Design the liquid tank of a spraying drone: 30 litres of pesticide mix, draining to one outlet, 200 a year.

Heights are from the floor, X forward and Y sideways from the centre. The body's underside is at 542. Two batteries hang down to 374, at X within ±95 and beyond Y ±122. The tank stands on 16 mm rails with their tops at 310: cross rails at X ±228, side rails at Y ±216.6. M4 bolts come up through the cross rails at Y ±45; their slots allow 1 mm each way.

Each flank carries a pump, centred at height 236, on four M4 screws spaced 64 x 44 mm. Plastic ports with 23.8 mm spigots are welded in at the lowest point and low at the rear. The filler neck, with a 67.8 mm spigot, faces up ahead of the canopy, which ends at X 254.

Hard flying makes the liquid weigh 540 N. Slosh upsets the flight. No screw may pierce the wetted wall.

A large hollow body with pockets, at 200 a year, suits rotational moulding: the mould is cheap and the wall comes in one piece. HDPE stands up to pesticides and welds to the ports. The wall is 3 mm.

A shelf at height 310 runs round the tank and sets the load on all four rails. Below it, a funnel narrows to a sump with its floor at 77, and its flanks carry the pumps. Pockets from X -100 to 100, beyond Y ±119 and above 370, clear the batteries. The HDPE shrinks onto the mould there and would grip it if these walls, 110 mm high, stood straight. So they have 2° of draft each and open upward from the sizes given, by 3.8 mm a side at the top; that costs about 0.13 litre. A bulge at the front brings the 68 mm filler opening to X 288.

A channel 160 mm wide in the top, open to the rear, parts the liquid's surface against slosh while the tank is more than about two thirds full, and trims the volume to an estimated 31.8 litres. Below about 20 litres the surface lies under the channel, whole and some 480 x 450 mm, and the channel can't check the slosh. The baffle for this is about 65 openwork HDPE balls of 60 mm, put in through the filler opening before the neck is welded, which float as a layer on the liquid and brake it. Packed close, each covers 31 cm², so together they cover some 2000 cm², which is that surface less its cut corners; further down, where the funnel narrows, they lie several deep. At 8 g each they weigh 0.5 kg and take up 0.55 litre, which leaves 31.2 litres, so 30 litres still fit. The level sensor's designer is asked for a slotted guard, 14 mm across to pass the rear port, so that no ball lies against the sensor's tip. Upright flutes shape the corners.

The wall closes over twelve blind holes, 6 mm wide and 10 deep, for heat-set M4 inserts, so every screw stays outside the liquid.

CAD program (CadQuery, mm):

```python
"""Tank."""

import math
import cadquery as cq

QUADRANTS = ((1, 1), (-1, 1), (-1, -1), (1, -1))
BAY_X = 100
BAY_Y = 119
RAIL_D = 16
RAIL_Z = 302
CROSS_RAIL_X = 228
TANK_WALL, SHELF_Z = 3, RAIL_Z + RAIL_D / 2
TANK_ROWS = (  # height, half length, half width, corner cut, corner radius, edge radius
    (77, 42, 42, 22, 26, 12), (108, 50, 50, 26, 28, 20), (280, 196, 196, 74, 40, 24), (SHELF_Z, 204, 200, 74, 40, 7),
    (SHELF_Z, 244, 230, 92, 40, 9), (388, 244, 230, 92, 40, 30), (480, 222, 140, 50, 40, 20))
SNOUT_ROWS, SNOUT_W, SNOUT_R = ((335, 236), (440, 340), (470, 340)), 108, 44  # height and front of the filler's bulge
POCKET_Z, POCKET_R, POCKET_DRAFT, TANK_BLEND = 370, 10, 2, 8
CHANNEL_X, CHANNEL_W, CHANNEL_Z, CHANNEL_R, CHANNEL_FALL, CHANNEL_DRAFT = 170, 160, 350, 20, 1, 2
FLUTE_R, FLUTE_DEPTH = 40, 12  # an upright flute in each corner
FILLER_X = 288
FILLER_HOLE = 68
FILLER_Z = SNOUT_ROWS[-1][0]
PORT_HOLE = 24
TANK_BOLT_Y = 45
INSERT_D = 6
INSERT_HOLE_L = 10
INSERT_COVER, INSERT_FOOT = 2.7, 2
PUMP_Z = 236
PUMP_SCREW = (32, 22)
LEVEL_Z = 150
UP = cq.Vector(0, 0, 1)


def outline(points, z, radius):
    """A closed outline at height z with rounded corners."""
    wire = cq.Wire.makePolygon([cq.Vector(x, y, z) for x, y in points], close=True)
    return wire.fillet2D(radius, wire.Vertices())


def loft(sections):
    return cq.Workplane(obj=cq.Solid.makeLoft(sections, True).clean())


def four(x, y):
    return [(x * sx, y * sy) for sx, sy in QUADRANTS]


def level_edges(part, z):
    def level(edge):
        box = edge.BoundingBox()
        return abs(box.zmin - z) < 0.01 and abs(box.zmax - z) < 0.01

    return part.edges().filter(level)


def new_edges(part, *sources):
    """The edges of a part that lie on no edge of the bodies it was made from."""
    old = [e for source in sources for e in source.edges().vals()]
    kept = {e.hashCode() for e in old}
    lines = cq.Compound.makeCompound(old)

    def is_new(edge):
        if edge.hashCode() in kept:
            return False
        return cq.Vertex.makeVertex(*edge.positionAt(0.5).toTuple()).distance(lines) > 0.002

    return part.edges().filter(is_new)


def cut_and_blend(part, tool, radius):
    """Cuts the tool out of the part and rounds the edges this makes."""
    return new_edges(part.cut(tool), part, tool).fillet(radius).clean()


def facing_down(x, y, z):
    """A place whose Z axis points down."""
    return cq.Location((x, y, z), (180, 0, 0))


def slope(z, turn):
    """A place on the tank's funnel at height z: Z out of the wall, Y up the slope. turn 0 is the right side."""
    (z0, _, y0, *_), (z1, _, y1, *_) = TANK_ROWS[1:3]
    y = y0 + (y1 - y0) * (z - z0) / (z1 - z0)
    tilt = 180 - math.degrees(math.atan2(z1 - z0, y1 - y0))
    return cq.Location((0, 0, 0), (0, 0, turn)) * cq.Location((0, -y, z), (tilt, 0, 0))


PUMPS = [slope(PUMP_Z, turn) for turn in (0, 180)]
LEVEL = slope(LEVEL_Z, -90)
TANK_BOLTS = four(CROSS_RAIL_X, TANK_BOLT_Y)
PUMP_SCREWS = [pump * cq.Location((x, y, 0)) for pump in PUMPS for x, y in four(*PUMP_SCREW)]


def tank_section(k, wall):
    """Row k of the tank, with every side moved in by wall."""
    def moved(size):
        before, here, after = [
            cq.Vector(size(TANK_ROWS[j]), TANK_ROWS[j][0], 0) if 0 <= j < len(TANK_ROWS) else cq.Vector(0, TANK_ROWS[k][0], 0)
            for j in (k - 1, k, k + 1)]
        a, b = [UP.cross(edge).normalized() for edge in (here - before, after - here)]
        return here + (a + b) * (wall / (1 + a.dot(b)))

    x, y, corner = moved(lambda r: r[1]), moved(lambda r: r[2]), moved(lambda r: (r[1] + r[2] - r[3]) / math.sqrt(2))
    cut = x.x + y.x - corner.x * math.sqrt(2)
    a, b = x.x, y.x
    points = [(a, cut - b), (a, b - cut), (a - cut, b), (cut - a, b), (-a, b - cut), (-a, cut - b), (cut - a, -b), (a - cut, -b)]
    return outline(points, (x.y + y.y + corner.y) / 3, TANK_ROWS[k][4] - wall)


def tank_body(wall):
    """The tank as one solid; with a wall, the room inside it."""
    sections = [tank_section(k, wall) for k in range(len(TANK_ROWS))]
    heights = [s.startPoint().z for s in sections]

    mitre = wall * math.tan(math.radians(22.5))
    rows = []
    for (z, front), shift in zip(SNOUT_ROWS, (mitre, mitre, -wall)):
        x, y = front - wall, SNOUT_W / 2 - wall
        rows.append(outline([(x - 200, -y), (x, -y), (x, y), (x - 200, y)], z + shift, SNOUT_R - wall))
    snout = loft(rows)
    snout = level_edges(snout, SNOUT_ROWS[1][0] + mitre).fillet(30 - wall).clean()
    snout = level_edges(snout, FILLER_Z - wall).fillet(TANK_BLEND - 1 - wall).clean()

    tank = loft(sections[:4]).union(loft(sections[4:]))
    for k, hollow in ((0, -1), (1, 1), (2, -1), (5, -1), (6, -1)):
        tank = level_edges(tank, heights[k]).fillet(TANK_ROWS[k][5] + hollow * wall).clean()
    shelf = next(f for f in tank.faces().vals() if f.innerWires())
    tank = tank.newObject(shelf.outerWire().Edges()).fillet(TANK_ROWS[4][5] - wall).clean()
    shelf = next(f for f in tank.faces().vals() if f.innerWires())
    tank = tank.newObject(shelf.innerWires()[0].Edges()).fillet(TANK_ROWS[3][5] + wall).clean()
    tank = new_edges(tank.union(snout), tank, snout).fillet(TANK_BLEND + wall).clean()

    length, width = 3 * CHANNEL_X, CHANNEL_W + 2 * wall
    spread = 2 * CHANNEL_W * math.tan(math.radians(CHANNEL_DRAFT))
    channel = (
        cq.Workplane(cq.Plane(cq.Location((CHANNEL_X + wall, 0, CHANNEL_Z - wall), (0, -CHANNEL_FALL, 0))))
        .center(-length / 2, 0)
        .rect(length, width)
        .workplane(offset=CHANNEL_W)
        .rect(length + spread, width + spread)
        .loft(ruled=True)
        .edges()
        .fillet(CHANNEL_R + wall)
        .clean()
    )
    tank = cut_and_blend(tank, channel, TANK_BLEND - 1 - wall)

    _, x, y, cut, *_ = TANK_ROWS[4]
    for corner in four(*[size - cut / 2 + (FLUTE_R - FLUTE_DEPTH) / math.sqrt(2) for size in (x, y)]):
        flute = cq.Workplane("XY").moveTo(*corner).circle(FLUTE_R + wall).extrude(FILLER_Z)
        tank = cut_and_blend(tank, flute, TANK_BLEND - 1 - wall)

    for side in (1, -1):  # the batteries hang in pockets, which open upward to let go of the mould
        low, high = [2 * (BAY_X + wall + h * math.tan(math.radians(POCKET_DRAFT))) for h in (0, 2 * BAY_X)]
        pocket = (
            cq.Workplane("XY", origin=(0, side * (BAY_Y + BAY_X), POCKET_Z - wall))
            .rect(low, low)
            .workplane(offset=2 * BAY_X)
            .rect(high, high)
            .loft(ruled=True)
            .edges()
            .fillet(POCKET_R + wall)
            .clean()
        )
        tank = cut_and_blend(tank, pocket, TANK_BLEND - 1 - wall)
    return tank


def tank_hole(place, d):
    return cq.Workplane(cq.Plane(place)).workplane(offset=0.5).circle(d / 2).extrude(-(TANK_WALL + 2))


FILLER_OPENING = tank_hole(cq.Location((FILLER_X, 0, FILLER_Z)), FILLER_HOLE)  # the baffle's balls, 60 across, go in here before the neck is welded
INSERTS = [*[facing_down(*p, SHELF_Z) for p in TANK_BOLTS], *PUMP_SCREWS]
PORTS = [facing_down(0, 0, TANK_ROWS[0][0]), LEVEL]  # the sump's outlet and the level sensor's
TANK_HOLES = [tank_hole(place, PORT_HOLE) for place in PORTS]


def insert_room():
    return cq.Workplane("XY").circle(INSERT_D / 2).extrude(-INSERT_HOLE_L)


def insert_boss():
    """The wall where it closes over an insert's hole."""
    r, deep = INSERT_D / 2 + INSERT_COVER, INSERT_HOLE_L + INSERT_COVER
    return (
        cq.Workplane("XZ")
        .moveTo(0, -TANK_WALL / 2)
        .lineTo(0, -deep)
        .lineTo(r - TANK_WALL, -deep)
        .tangentArcPoint((r, -deep + TANK_WALL), relative=False)
        .lineTo(r, -TANK_WALL - INSERT_FOOT)
        .lineTo(r + INSERT_FOOT + TANK_WALL / 2, -TANK_WALL / 2)
        .close()
        .revolve(360, (0, 0, 0), (0, 1, 0))
    )


boss, room = insert_boss().val(), insert_room().val()
bosses = [boss.moved(place) for place in INSERTS]
rooms = [room.moved(place) for place in INSERTS]
holes = [hole.val() for hole in (FILLER_OPENING, *TANK_HOLES)]

inside = tank_body(TANK_WALL).cut(cq.Workplane("XY").newObject(bosses))
hollows = cq.Workplane("XY").newObject([*inside.solids().vals(), *rooms, *holes])

result = tank_body(0).cut(hollows)
```
